In a fogging robot, a pump lifts disinfectant from a tank into a chamber above it, where an atomizer needs a constant depth. This part sets that depth and takes the surplus back. Heights are from the chamber's underside.
- Chamber: polypropylene, 4 mm floor, with a 32 mm hole.
- The atomizer stands on a floor at −20 mm and needs 75 mm of liquid above that.
- Tank: its top is at −115 mm, with a rubber pipe seal for 32 mm directly below the hole. The part must stay in the seal.
- Flow: 2 litres a minute. The tank also breathes through here.
- Liquid: dilute hypochlorous acid or hydrogen peroxide.
- 200 a year.

A standing pipe can be weir, return and vent in one, with nothing to set or to stick. It is PP, like the chamber, so it can be welded into the floor and withstands the liquid.

Its upper end is the weir: −20 + 75 = 55 mm above the chamber's underside. Its lower end goes 12 mm past the tank's top, through the seal. That makes 182 mm, sawn square at both ends. A square upper end matters, as the liquid runs over its whole edge. The lower end has a lead-in: the seal's bore is 30.8 mm, and a sharp 32 mm edge can cut the rubber or push it into the tank as the chamber is lowered. So the lower outer edge has a chamfer 1 mm deep and 3 mm long, which brings the tip down to 30 mm. The full 32 mm still reaches 9 mm past the tank's top, for the seal to grip.

The outside is 32 mm, and a 2 mm wall leaves a 28 mm bore. Over an edge 88 mm round, 2 litres a minute stands about 3.5 mm high by the usual weir formula, so the depth hardly changes with the pump's flow. The flow wets the wall and leaves the middle open for air.

The model, in build123d:

```python
"""Overflow pipe. Its mouth is the weir that holds the level over the atomizer.
z = 0 is its lower end, 127 mm below the chamber's underside."""

from build123d import *

PLATE = 2.66
FLOOR_Z = 262
FLOOR_TOP = FLOOR_Z + PLATE
SHELF_TOP = 682
TANK = (280, 260, 300)
DRIP_WALL = 2.4
TANK_Z = FLOOR_TOP + DRIP_WALL
TANK_TOP = TANK_Z + TANK[2]
CHAMBER_WALL = 4
WELL = (146, 100, 24)
LIQUID_DEPTH = 75
WELL_FLOOR = SHELF_TOP - WELL[2] + CHAMBER_WALL
OVERFLOW_D = 32
OVERFLOW_WALL = 2
OVERFLOW_LEAD, OVERFLOW_LEAD_L = 1, 3  # the chamfer that leads the lower end into the tank's seal: depth and length
WEIR_Z, OVERFLOW_Z = WELL_FLOOR + LIQUID_DEPTH, TANK_TOP - 12


def turned(profile):
    """A solid of revolution about z, from (radius, z) points."""
    with BuildPart() as part:
        with BuildSketch(Plane.XZ):
            with BuildLine():
                Polyline(*profile, close=True)
            make_face()
        revolve(axis=Axis.Z)
    return part.part


outer = OVERFLOW_D
bore = OVERFLOW_D - 2 * OVERFLOW_WALL
length = WEIR_Z - OVERFLOW_Z
z = 0.0

result = turned([(bore / 2, z), (outer / 2 - OVERFLOW_LEAD, z), (outer / 2, z + OVERFLOW_LEAD_L), (outer / 2, z + length), (bore / 2, z + length)])
```
